A robot's elbow has a service window that is shut by a flat steel hatch, and the joint between the two must keep out water jets and dust to IP65. The window is 46 by 98 mm with 8 mm corners, in a machined aluminium face. The hatch is 1.5 mm sheet, 70 by 116 mm with 20 mm corners, centred on the window. It is held by six M4 screws: four at ±28.5 mm across and ±44 mm along, two at ±28.5 mm on the middle line. Nothing but the seal itself limits how far the screws pull the hatch down; fitters aim for a gap of 1.25 mm. Some grease may reach it from inside. The hatch comes off for motor changes and the seal should go back on. 500 a year.

Both faces are flat, so a flat ring cut from sheet on a steel-rule die does the job. NBR stands grease, and solid rubber checks the screws' pull where soft sponge would be crushed flat under them. It also pushes back harder than sponge, which bows a thin hatch between the screws.

The sheet is 1.5 mm thick, so at the 1.25 mm gap it is squeezed by a sixth. The outline follows the hatch, 70 by 116 mm, and the inside follows the window. That gives a band 12 mm wide along the sides and 9 mm at the ends, and nothing hangs into the motor's way.

With the 1.5 mm hatch the joint misses IP65 at its two ends, where the screws stand 57 mm apart. Squeezed by a sixth, the rubber pushes back with about 1 MPa, or 9 N on each millimetre of the 9 mm band. That load would bow a 30 mm wide strip of the hatch by about 0.7 mm, and the squeeze is only 0.25 mm, so the middle of each end is left almost slack. So the hatch's designer is asked for 3 mm sheet: it bows an eighth as much, 0.09 mm, and keeps about 0.16 mm of squeeze there. The M4 x 10 screws can stay, as they still reach 5.75 mm into the aluminium. The program below lists the hatch at 3 mm, and the ring's own shape doesn't depend on it.

The six holes are 4.5 mm, so the screws locate the ring while the hatch goes on. About 3 mm of rubber remains between the middle holes and the window, which keeps the sealing line unbroken inside the screws. No adhesive is used, so it lifts off and goes back.

The part in build123d (millimetres):

```python
"""Motor gasket."""

import math
from typing import NamedTuple
from build123d import *

class Hatch(NamedTuple):
    """A flat service cover on a rubber gasket."""
    size: tuple
    corner_r: float
    t: float
    opening: tuple
    screws: list


def ring(d, count, start=0.0):
    return [polar(d / 2, start + 360 * k / count) for k in range(count)]


def polar(r, angle):
    return r * math.cos(math.radians(angle)), r * math.sin(math.radians(angle))


def corners(a, b, x=0.0, y=0.0):
    return [(x + i * a / 2, y + j * b / 2) for i, j in ((1, 1), (-1, 1), (-1, -1), (1, -1))]


CLEAR = {3: 3.4, 4: 4.5, 5: 5.5, 6: 6.6, 8: 9.0, 16: 18.0}
GASKET_T = 1.5
OPENING_R = 8
MOTOR_HATCH = Hatch((70, 116), 20, 3, (46, 98), [*corners(57, 88), *ring(57, 2)])  # the roll motor goes in and out by it; thinner sheet bows off the rubber at the ends
h = MOTOR_HATCH
gasket = True

with BuildPart() as p:
    with BuildSketch():
        RectangleRounded(*h.size, h.corner_r)
        if gasket:
            RectangleRounded(*h.opening, OPENING_R, mode=Mode.SUBTRACT)
        with Locations(*h.screws):
            Circle(CLEAR[4] / 2, mode=Mode.SUBTRACT)
    extrude(amount=GASKET_T if gasket else h.t)

result = p.part
```
